- First link of a door closer's arm: takes torque from the closer's shaft to an elbow 254 mm away.
- Shaft end: a square 9.94 mm across flats and 5.7 mm long above its shoulder. An M6 screw with an Ø18 washer clamps the arm down on it.
- The fitter must be able to put the arm on in 45° steps.
- A fixed Ø30 nut lies 0.5 mm below the shoulder.
- Elbow: an Ø18 bush stands on the arm's upper face, 14 mm above the shoulder. An M6 screw through the bush holds it and reaches 6 mm below that face.
- Worst load: 45 N·m at the shaft, with 800 N at the elbow, nearly along the arm and 13.4 mm above the bush's seat.
- Visible, on entrance doors.
- 100,000 needed yearly.

The elbow load acts well above the hub, so the arm bends through its thickness as well as turning the shaft. I drop forge it in C45, coin the hub, then drill, tap, broach and paint it.

The arm is 6 mm thick throughout. That is 0.3 mm more than the square's length, so the screw clamps the hub and not the shaft end. As forged, the thickness can fall short by as much, so the hub is forged 0.5 mm thicker, at least 6.2 mm, and coined down to 6 ± 0.1 mm, which keeps at least 0.2 mm. The elbow stays as forged and gives its screw 6 mm of thread, or 5.7 mm at the least. An 8 mm crank, starting about 12 mm from the shaft's axis, brings the upper face to 14 mm.

The hole is two 10 mm squares at 45°, which gives eight positions. Its corners leave 33 − 14.1 = 18.9 mm of the Ø33 hub. The load sits 24.4 mm above the hub's mid-thickness: 800 × 24.4 / (18.9 × 6² / 6) = 172 MPa, or about 190 MPa with the edges rounded, even if that section takes all the bending.

The shank tapers from 29.5 to 22 mm, as the moment about the shaft falls towards the elbow. Its edges are rounded to 2.5 mm for the dies and for hands.

The part in CadQuery (millimetres):

```python
"""Main arm."""

from math import cos, pi, radians, sin, sqrt, tan
import cadquery as cq

SQUARE = 10
SCREW_D = 6
ARM_L = 254
HUB_D = 33
ARM_ROOT_W = 29.5
ARM_TIP_W = 22
ARM_SHOULDER, ARM_TIP, CRANK_FROM, CRANK_ANGLE, ARM_EDGE_R = 5.5, 10, 12, 35, 2.5
ARM_T, CRANK_H = 6, 8


def slope(angle):
    return tan(radians(angle))


def crank_line(z):
    """The arm's side view, z above its underside: hub, crank and shank."""
    start = CRANK_FROM + (ARM_T - z) * slope(CRANK_ANGLE / 2)
    end = start + CRANK_H / slope(CRANK_ANGLE)
    return [(-2 * HUB_D, z), (start, z), (end, z + CRANK_H), (ARM_L + 2 * HUB_D, z + CRANK_H)]


def crank_band():
    """The side view's area between the underside and the top, across the arm."""
    band = (
        cq.Workplane("XZ", origin=(0, HUB_D, 0))
        .polyline(crank_line(0) + crank_line(ARM_T)[::-1])
        .close()
        .extrude(2 * HUB_D)
    )
    for z in (0, ARM_T):
        _, start, end, _ = crank_line(z)
        for (x, height), radius in ((start, 3 + ARM_T - z), (end, 8 + z)):
            corner = cq.selectors.NearestToPointSelector((x, 0, height))
            band = band.edges("|Y").edges(corner).fillet(radius)
    return band


def make_arm_forging():
    shoulder = ARM_L + ARM_SHOULDER
    height = ARM_T + CRANK_H + 2
    plan = cq.Workplane("XY", origin=(0, 0, -1))
    hub = plan.circle(HUB_D / 2).extrude(height)
    return (
        plan.moveTo(0, -ARM_ROOT_W / 2)
        .lineTo(shoulder, -ARM_TIP_W / 2)
        .threePointArc((ARM_L + ARM_TIP, 0), (shoulder, ARM_TIP_W / 2))
        .lineTo(0, ARM_ROOT_W / 2)
        .close()
        .extrude(height)
        .union(hub)
        .edges("|Z").edges("<X").fillet(6)
        .edges("|Z").edges(">X").fillet(4)
        .intersect(crank_band())
        .edges("not (|Y or |Z)").fillet(ARM_EDGE_R)
    )


def star_corners():
    """Two squares at 45 degrees: the arm goes on in eight positions."""
    outer, inner = SQUARE / sqrt(2), SQUARE / 2 / cos(pi / 8)
    return [(r * cos(k * pi / 8), r * sin(k * pi / 8)) for k, r in enumerate([outer, inner] * 8)]


openings = (
    cq.Workplane("XY")
    .polyline(star_corners())
    .close()
    .moveTo(ARM_L, 0)
    .circle(SCREW_D / 2)
    .extrude(ARM_T + CRANK_H)
)

result = make_arm_forging().cut(openings)
```
